This panel closes the left flank of a toy desert buggy and should pass for riveted sheet metal, silver in colour. Take x to the tail from mid-wheelbase, z from the ground and y outward from the car's middle. Three bosses carry it at (x, z) = (-44, 136), (29, 127) and (51, 130.8), with faces at y = 44.5 and holes for 2.6 x 8 screws. A cage plate lies behind, its face at y = 39. A decorative pod is held on the outside by two such screws, driven from behind at x 19 and 37, z 139.8. Shock screws with 6.8 mm heads, at x ±67.5, z 128.6, must stay reachable from the side. The pod may be knocked with 30 N. 50,000 are needed a year.

The panel carries little, so ABS is enough, and it takes silver paint well. It is moulded as a sheet 2 mm thick measured across the car. Its faces are folded inward at the sill and shoulder, which stiffens it and looks like bent metal.

The back of the flat middle lands on the three bosses at y = 44.5. That leaves 5.5 mm to the cage plate, where the heads of the pod's screws hide. The lower edge rises toward both ends and passes above the shock screws, so a shock can be changed with the panel in place.

All decoration forms in the direction in which the mould opens: a louvre recess 0.7 mm deep with three slots, seven raised crosses on the shoulder, and 1.2 mm holes in place of rivets. No side cores are needed. The 30 N knock on the pod is to be tested on a painted panel.

The part in CadQuery (millimetres):

```python
"""Left panel. The car's left is -y here, so the brief's outward y has a minus sign: the bosses' faces lie at y = -44.5."""

from math import radians, tan
import cadquery as cq

WALL = 2.0
DRAFT = 1.0
CLEAR_D = 3.0
SIDES = (-1, 1)
CAGE_Y = 36.5
CAGE_T = 2.5
PANEL_Y = 46.5
PANEL = [(-77.5, 153), (-55, 152), (11, 152), (16.5, 162.4), (57, 162.4), (63.5, 152.5), (79, 153.4), (78, 142), (74.5, 136), (55, 127), (47, 123.5), (43.5, 115.6),
         (-42, 116.6), (-52, 130.5), (-76, 139.4)]
PANEL_SCREWS = [(-44, 136), (29, 127), (51, 130.8)]
SILL_CROSSES, SILL_X, SILL_PITCH, SILL_DASH = 7, -42.5, 7.3, (28.5, 34.5, 117.5, 118.7)
RIVET_HOLES, RIVET_HOLE_D = [(-75, 150), (-70.5, 141), (-49, 147), (-45.5, 147), (64, 136.5), (68, 137), (72, 137.5)], 1.2
LOUVRE = [(-32.5, 144), (-2.5, 144.5), (-2.5, 136), (-10, 128.6), (-27.5, 129)]
LOUVRE_SLOTS = [(-24.5, 131.5, 142.5), (-16, 131.5, 142.5), (-7.5, 136, 142.5)]
POD_AT = (0, 139.8)
POD_SCREWS = (19, 37)


def flank(y):
    """The upright plane at y; sketches in it are (x, z), and it faces -y."""
    return cq.Workplane("XZ", origin=(0, y, 0))


def inset(outline, by):
    """The corners of the outline with each side moved inward."""
    points = [cq.Vector(p) for p in outline]
    turn = 1 if sum(a.cross(b).z for a, b in zip(points, points[1:] + points[:1])) > 0 else -1
    ways = [(b - a).normalized() for a, b in zip(points, points[1:] + points[:1])]
    return [point + cq.Vector(0, 0, turn).cross(ways[k - 1] + ways[k]) * (by / (1 + ways[k - 1].dot(ways[k]))) for k, point in enumerate(points)]


def ruled(rings):
    """The solid between flat rings of corners, with flat faces."""
    rings = [[cq.Vector(p) for p in ring] for ring in rings]
    faces = [rings[0], rings[-1]]
    for low, high in zip(rings, rings[1:]):
        for k in range(len(low)):
            a, b, c, d = low[k - 1], low[k], high[k], high[k - 1]
            faces += [(a, b, c, d)] if abs((b - a).cross(c - a).normalized().dot(d - a)) < 1e-8 else [(a, b, c), (a, c, d)]
    shell = cq.Shell.makeShell([cq.Face.makeFromWires(cq.Wire.makePolygon(corners, close=True)) for corners in faces])
    return cq.Solid.makeSolid(shell)


def panel_body():
    """The left side panel's faces as a solid that reaches in to 30 from the car's middle."""
    out, low = -PANEL_Y, -30
    front = cq.Workplane("XY", origin=(0, 0, 126)).polyline([(-82, out + 3.6), (-53, out), (-53, low), (-82, low)]).close().extrude(32)
    middle = [(out + 4.2, 113), (out, 124), (out, 148.5), (out + 6, 153.3), (low, 153.3), (low, 113)]
    door = ruled([[(x, y + back * (y < low), z) for y, z in middle] for x, back in ((-54, 0), (55, 0), (84, 4.6))])
    top = [(12, out + 9), (17.5, out + 5), (55, out + 5), (61, out + 6), (61, low), (12, low)]
    shoulder = [(5, out + 7), (11, out), (55, out), (66, out + 1.8), (66, low), (5, low)]
    window = ruled([[(x, y, z) for x, y in ring] for ring, z in ((top, 164), (shoulder, 148.5))])
    return front.union(door).union(window)


out = -PANEL_Y

body = panel_body()
part = body.cut(body.translate((0, WALL, 0)))

# trimmed to the drafted outline
root = -CAGE_Y - CAGE_T - 0.3
part = part.intersect(ruled([[(p.x, root - height, p.y) for p in inset(PANEL, height * tan(radians(DRAFT)))] for height in (0, 10)]))

# louvre recess and its slots
louvre = (
    flank(out).polyline(LOUVRE).close().extrude(-0.7)
    .edges("|Y").filter(lambda e: e.Center().x < -20).fillet(2)
    .edges("|Y").edges(">Z").fillet(1)
)
part = part.cut(louvre)
for x, z0, z1 in LOUVRE_SLOTS:
    slot = [(x - 1, z1), (x + 1, z1), (x + 1, z0), (x - 3.4, z0), (x - 3.4, z0 + 1.8), (x - 1, z0 + 1.8)]
    part = part.cut(flank(out).polyline(slot).close().extrude(-3))

# window recess
part = part.cut(ruled([[(x, y + (z - 148.5) * 5 / 15.5, z) for x, z in ((21, 153.6), (54, 153.6), (54, 158), (52, 158), (23, 156.4))] for y in (out - 1, out + 0.8)]))

for x, lean in [(SILL_X + k * SILL_PITCH, way * 2.8) for k in range(SILL_CROSSES) for way in SIDES]:  # the crossed tread on the shoulder
    part = part.union(ruled([[(x + dx, y + (z - 148.5) * 1.25, z) for dx, z in ((-lean - 0.7, 149), (-lean + 0.7, 149), (lean + 0.7, 151.6), (lean - 0.7, 151.6))]
                             for y in (out + 0.5, out - 0.7)]))

# dash in the sill
x0, x1, z0, z1 = SILL_DASH
part = part.cut(ruled([[(x, y + (124 - z) * 4.2 / 11, z) for x, z in ((x0, z0), (x1, z0), (x1, z1), (x0, z1))] for y in (out - 1, out + 0.5)]))

# screw and rivet holes
screws = [*PANEL_SCREWS, *[(POD_AT[0] + x, POD_AT[1]) for x in POD_SCREWS]]
part = part.cut(flank(out).pushPoints(screws).circle(CLEAR_D / 2).extrude(-WALL))
part = part.cut(flank(out).pushPoints(RIVET_HOLES).circle(RIVET_HOLE_D / 2).extrude(-(PANEL_Y - CAGE_Y)))

result = part
```
